One lid keeps room light off a round cell changer and the reference cell behind it. Sizes are in mm from the instrument's front left corner at table level.

- It closes on the deck at height 134. The changer's rim, 80 radius round (256, 146), rises to 136.5. Its central knob, 38 across, reaches 163.
- The reference place ends at y = 277.
- The roof continues the housing's 12° slope, at height 169.5 over the changer's centre.
- Hinge block: x 227 to 310, y 285 to 321, 160 high, on an apron at 136. A 4 mm rod turns in it at y = 311, height 147, and must be fast in the lid.
- At 95° the lid leans on a rib with its edge at y = 336.6, height 147.8.
- A sleeve may push the grip with 20 N, 255 from the rod.
- The grip's 6.6 mm bosses end at (230, 73, 145), (282, 73, 145) and (256, 95, 160).
- A 24 x 2 x 2 magnet belongs at (256, 62.5).
- 3,000 a year.

Light, the knob and a hard push on the open lid decide this shape. It is injection moulded in PC-ABS with 2.5 mm walls, tough enough for a lid that gets dropped shut.

The round skirt has a radius of 87 mm and reaches 2.5 mm down past the changer's rim, so light has no straight way in. Behind the reference place a baffle with one 6 mm hole screens the hinge.

A flat roof on the slope would pass only about 0.5 mm over the front of the knob. A shallow dome, 13 mm high, gives about 12 mm more.

Two cheeks run 0.5 mm beside the hinge block. The rod is pressed into a 3.94 mm hole in the right one. The heel is cut away below, and clears the apron by at least 0.5 mm as it swings.

Open, the back wall lands on the rib 25.6 mm from the rod. A 20 N push gives about 20 x 255 / 25.6 = 200 N there. The wall runs on above the hinge block's gap to take it.

Three cups receive the grip's bosses.

The model, in FreeCAD:

```python
"""Lid."""

import math

import FreeCAD as App
import Part
from FreeCAD import Vector

X, Y, Z = Vector(1, 0, 0), Vector(0, 1, 0), Vector(0, 0, 1)
DEPTH = 385
CX, CY = 256, 146
DECK_Z = 134
CONSOLE_Y = (7, 299)
SLOPE_ANGLE = 12
SLOPE = App.Placement(Vector(0, CONSOLE_Y[0], 140), App.Rotation(X, SLOPE_ANGLE))
CLEAR = {2.2: 2.5, 2.9: 3.4, 3: 3.4, 3.5: 4.5}
LID_R = 87
LID_X = (205, 332)
LID_WALL = 2.5
BAFFLE_Y = 280
DOME_R, DOME_H = 78, 13
PIVOT_Y = 311
PIVOT_Z = 147
PIVOT_SEAT = 4.02
PIVOT_PRESS = 3.94
BLOCK_X, BLOCK_Y, BLOCK_Z, APRON_H = (227, 310), (285, 321), 160, 2
HEEL_Y, HEEL_Z, HEEL_ANGLE = 320.5, 143, 23
LID_BACK = App.Placement(Vector(0, HEEL_Y, HEEL_Z), App.Rotation(X, HEEL_ANGLE - 90))
GRIP_SCREWS = [(CX - 26, 73, 145), (CX + 26, 73, 145), (CX, 95, 160)]
CATCH, CATCH_SIZE = (CX, CY - 83.5), (24, 2, 2)


def peg(x, y, d, root, tip, draft=0.6):
    """Round boss or cored hole, d across at the root and narrowing to the tip."""
    h = abs(tip - root)
    return Part.makeCone(d / 2, d / 2 - h * math.tan(math.radians(draft)), h, Vector(x, y, root), Z if tip > root else -Z)


def pull(x0, x1, y0, y1, root, tip, draft=0.6):
    """Extrudes a rectangle from the height root, narrowing to the height tip."""
    d = abs(tip - root) * math.tan(math.radians(draft))
    low, high = (0, d) if tip > root else (d, 0)
    # a wedge narrows along y, so it is made lying down and then stood up
    wedge = Part.makeWedge(
        x0 + low, min(root, tip), -y1 + low, -y1 + high, x0 + high,
        x1 - low, max(root, tip), -y0 - low, -y0 - high, x1 - high,
    )
    wedge.rotate(Vector(0, 0, 0), X, 90)
    return wedge


def above(plane, offset):
    """The space above a plane that is moved along its normal."""
    box = Part.makeBox(1000, 1000, 500, Vector(-500, -500, offset))
    box.Placement = plane
    return box


def pivot_line(d, x0, x1):
    return Part.makeCylinder(d / 2, x1 - x0, Vector(x0, PIVOT_Y, PIVOT_Z), X)


def catch_plan(grow):
    x, y = CATCH_SIZE[0] / 2 + grow, CATCH_SIZE[1] / 2 + grow
    return CATCH[0] - x, CATCH[0] + x, CATCH[1] - y, CATCH[1] + y


def lid_walls(inset, top=210, draft=1.5):
    """A disc with a straight-sided tail, drafted; the inner corners open into cones."""
    r = LID_R - inset
    x0, x1, y1 = LID_X[0] + inset, LID_X[1] - inset, HEEL_Y + 10
    d = (top - DECK_Z) * math.tan(math.radians(draft))
    left = math.acos((x0 - CX) / r)
    right = math.acos((x1 - CX) / r)
    y_left, y_right = CY + r * math.sin(left), CY + r * math.sin(right)
    corner_left, corner_right = Vector(x0, y_left, DECK_Z), Vector(x1, y_right, DECK_Z)

    rim = Part.makeLine(corner_left, Vector(CX + (r - d) * math.cos(left), CY + (r - d) * math.sin(left), top))
    side = Part.makeLine(corner_right, Vector(x1 - d, y_right, top))
    faces = [
        rim.revolve(Vector(CX, CY, 0), Z, 360 - math.degrees(left - right)),
        rim.revolve(corner_left, Z, 180 - math.degrees(left)),
        side.revolve(corner_right, Z, math.degrees(right)),
    ]
    for a, b, c, e in (
        (corner_left, (x0, y1, DECK_Z), (x0 + d, y1, top), (x0 + d, y_left, top)),
        (corner_right, (x1, y1, DECK_Z), (x1 - d, y1, top), (x1 - d, y_right, top)),
        ((x0, y1, DECK_Z), (x1, y1, DECK_Z), (x1 - d, y1, top), (x0 + d, y1, top)),
    ):
        faces.append(Part.Face(Part.makePolygon([Vector(a), Vector(b), Vector(c), Vector(e), Vector(a)])))

    ends = []
    for z in (DECK_Z, top):
        edges = [
            e for f in faces for e in f.Edges
            if len(e.Vertexes) == 2 and all(abs(v.Z - z) < 1e-5 for v in e.Vertexes)
        ]
        ends.append(Part.Face(Part.Wire(Part.sortEdges(edges)[0])))
    return Part.makeSolid(Part.Shell(faces + ends))


def lid_body(inset):
    sphere = (DOME_R**2 + DOME_H**2) / (2 * DOME_H)
    dome = Part.makeSphere(sphere - inset)
    dome.Placement = App.Placement(
        SLOPE.multVec(Vector(CX, (CY - CONSOLE_Y[0]) / math.cos(math.radians(SLOPE_ANGLE)), DOME_H - sphere)),
        App.Rotation(X, SLOPE_ANGLE + 90),
    )
    dome = dome.common(above(SLOPE, -inset - 0.5))
    body = lid_walls(inset).cut(above(SLOPE, -inset)).cut(above(LID_BACK, -inset))
    if inset <= 0:
        to_slope = SLOPE.inverse()
        rim = [e for e in body.Edges if all(abs(to_slope.multVec(v.Point).z + inset) < 1e-4 for v in e.Vertexes)]
        body = body.makeFillet(1.5 - inset, rim)
    return body.fuse(dome).removeSplitter()


def lid_relief():
    """What lies under the lid's heel, which swings over the apron."""
    rise = DECK_Z + APRON_H + 1
    side = [(BAFFLE_Y + 1, DECK_Z - 3), (DEPTH, DECK_Z - 3), (DEPTH, HEEL_Z), (HEEL_Y, HEEL_Z), (PIVOT_Y + 3, rise), (BAFFLE_Y + 3, rise)]
    points = [Vector(0, y, z) for y, z in side]
    return Part.Face(Part.makePolygon(points + points[:1])).extrude(Vector(2 * CX, 0, 0))


def pivot_seat():
    """The rod's knurl bites in the lid's left wall, and its tip is pressed into the right cheek."""
    return pivot_line(PIVOT_SEAT, 0, BLOCK_X[1]).fuse(pivot_line(PIVOT_PRESS, BLOCK_X[1], BLOCK_X[1] + 5))


def baffle_hole():
    return Part.makeCylinder(3, 90, Vector(sum(LID_X) / 2, BAFFLE_Y - 2, DECK_Z + 14), Y)


# light baffle, hinge cheeks, cups for the grip's bosses, magnet boss
baffle = pull(*LID_X, BAFFLE_Y - 1.5, BAFFLE_Y + 1.5, 200, DECK_Z + 0.5)
parts = []
for x in (BLOCK_X[0] - 1.7, BLOCK_X[1] + 1.7):
    parts.append(pull(x - 1.9, x + 1.9, BAFFLE_Y, HEEL_Y + 5, 202, DECK_Z + 1))
for x, y, z in GRIP_SCREWS:
    parts.append(peg(x, y, 11.5, z + 15, z - LID_WALL))
parts.append(pull(*catch_plan(1.4), DECK_Z + 18, DECK_Z))
inner = baffle.multiFuse(parts).common(lid_body(0.5))

p = lid_body(0).cut(lid_body(LID_WALL))
p = p.cut(pull(BLOCK_X[0] - 0.6, BLOCK_X[1] + 0.6, BLOCK_Y[0], DEPTH, DECK_Z, BLOCK_Z + 6, 0))
p = p.fuse(inner).removeSplitter()
p = p.cut(lid_relief())
p = p.cut(pivot_seat()).cut(baffle_hole())
for x, y, z in GRIP_SCREWS:
    p = p.cut(peg(x, y, 7.4, z + 15, z))
    p = p.cut(Part.makeCylinder(CLEAR[2.9] / 2, LID_WALL, Vector(x, y, z - LID_WALL)))
p = p.cut(pull(*catch_plan(0.1), DECK_Z, DECK_Z + 2.2, 0))
p = p.cut(pull(*catch_plan(-0.2), DECK_Z, DECK_Z + 9))

result = p.removeSplitter()
Part.show(result)
```
